Under each motor of a spraying drone hangs its electronic controller. This part encloses it. Datum: the motor's axis at the underside of a flat deck, z up, arm towards −x.

- Deck corners: (54, ±18), (40, ±41), (−43, ±41), (−56, ±22), rounded to 9 mm. Stay within them.
- M3 threads in the deck at (32, ±26) and (−20, ±26).
- The arm's collar, 36 mm in diameter, enters from −x with its axis at z = −14.
- The controller's heat-sink base is 63 x 36 mm, centred at x = 13, between z = −35 and −37.5. Its pins below must stand in open air.
- On some units 10 mm posts pass down at (16, ±26).
- Spray, sun and wash water; the sink may reach 75 °C. Let water out.
- Removable for service.
- 1,200 a year.

A tub with openings on several faces, 1,200 times a year, pays for a mould. I choose ASA because it stands sun and rain.

The wall is 2 mm and the tub 37.5 mm deep, so its floor ends level with the heat sink's base. A 64 x 37 mm window leaves 0.5 mm round that base: the sink closes the opening and its pins stay outside.

All of it comes off the mould in one straight pull. The sides lean 7°. The gap for the collar has a radius of 18.4 mm and runs out to the rim, widening slightly, so it needs no side slide.

Four wells bring the screw heads up to 2 mm below the deck, so short M3 x 6 screws do. They clamp against the deck and put no bending into the floor. Every cover has the two 10.6 mm post holes, so one mould serves all positions. A 3.4 mm hole at (−40, 0) drains the floor.

The part in CadQuery (millimetres):

```python
"""Pod cover. The origin is on the motor's axis at the height of the arm's axis, so the deck's underside is at z = 14."""

from math import radians, tan
import cadquery as cq

CLEAR = {3: 3.4, 4: 4.5, 5: 5.5}
POD_OUTLINE = [(54, -18), (54, 18), (40, 41), (-43, 41), (-56, 22), (-56, -22), (-43, -41), (40, -41)]
POD_CORNER, POD_DRAFT, POD_WALL, POD_BOTTOM = 9, 7, 2, -23.5
DECK_Z = 14
WELL_Y, WELL_D = 26, 7.4
COVER_SCREWS = [(x, y) for x in (32, -20) for y in (WELL_Y, -WELL_Y)]
POD_HANGER_X = 16
HANGER_POST_D = 10
HANGER_POSTS = [(POD_HANGER_X, y) for y in (WELL_Y, -WELL_Y)]
ESC_X = 13
SINK = (63, 36, 2.5)
SINK_PLAY = 0.5
COLLAR_D = 36
COLLAR_STEP = -66
POD_KEY_X = -40


def pod_outline(z, inset=0):
    outline = cq.Wire.makePolygon([cq.Vector(x, y, 0) for x, y in POD_OUTLINE], close=True)
    outline = outline.fillet2D(POD_CORNER, outline.Vertices())
    if inset:
        outline = outline.offset2D(-inset, "arc")[0]
    return outline.moved(cq.Location(cq.Vector(0, 0, z)))


def pod_body(wall):
    """The pod's outside (wall 0) or its room, round four screw wells."""
    depth = DECK_Z - POD_BOTTOM - wall
    top = pod_outline(DECK_Z, wall)
    bottom = pod_outline(DECK_Z - depth, wall + depth * tan(radians(POD_DRAFT)))
    piece = cq.Workplane(obj=cq.Solid.makeLoft([top, bottom], True))
    piece = piece.faces("<Z").edges().fillet(3 - wall)

    well = DECK_Z - POD_BOTTOM - POD_WALL
    well_r = WELL_D / 2 + 0.8 * wall
    cone = cq.Solid.makeCone(well_r + well * tan(radians(1)), well_r, well)
    wells = (
        cq.Workplane("XY", origin=(0, 0, POD_BOTTOM + wall))
        .pushPoints(COVER_SCREWS)
        .eachpoint(lambda loc: cone.moved(loc), True)
    )
    piece = piece.cut(wells)
    if wall:
        piece = (
            piece.faces("<Z")
            .edges("%CIRCLE")
            .filter(lambda e: e.radius() > WELL_D / 2)
            .fillet(wall / 2)
        )
    return piece


def pod_openings():
    """The gap for the collar, the screw holes, a drain, and the ways for the heat sink and the posts."""
    r = COLLAR_D / 2 + 0.4
    collar = (
        cq.Workplane("YZ", origin=(COLLAR_STEP, 0, 0))
        .moveTo(-r, 0)
        .threePointArc((0, -r), (r, 0))
        .lineTo(r + 0.5, DECK_Z + 1)
        .lineTo(-r - 0.5, DECK_Z + 1)
        .close()
        .extrude(20)
    )
    screws = (
        cq.Workplane("XY", origin=(0, 0, DECK_Z))
        .pushPoints(COVER_SCREWS)
        .circle(CLEAR[3] / 2)
        .extrude(1.5 * POD_WALL, both=True)
    )
    floor = cq.Workplane("XY", origin=(0, 0, POD_BOTTOM))
    drain = floor.center(POD_KEY_X, 0).circle(CLEAR[3] / 2).extrude(1.5 * POD_WALL, both=True)
    posts = (
        cq.Workplane("XY", origin=(0, 0, POD_BOTTOM))
        .pushPoints(HANGER_POSTS)
        .circle(HANGER_POST_D / 2 + 0.3)
        .extrude(1.5 * POD_WALL, both=True)
    )
    sink = (
        cq.Workplane("XY", origin=(ESC_X, 0, POD_BOTTOM))
        .box(SINK[0] + 2 * SINK_PLAY, SINK[1] + 2 * SINK_PLAY, 3 * POD_WALL)
        .edges("|Z")
        .fillet(2)
    )
    return collar, screws, drain, posts, sink


def make_pod_cover():
    piece = pod_body(0).cut(pod_body(POD_WALL))
    for opening in pod_openings():
        piece = piece.cut(opening)
    return piece


result = make_pod_cover()
```
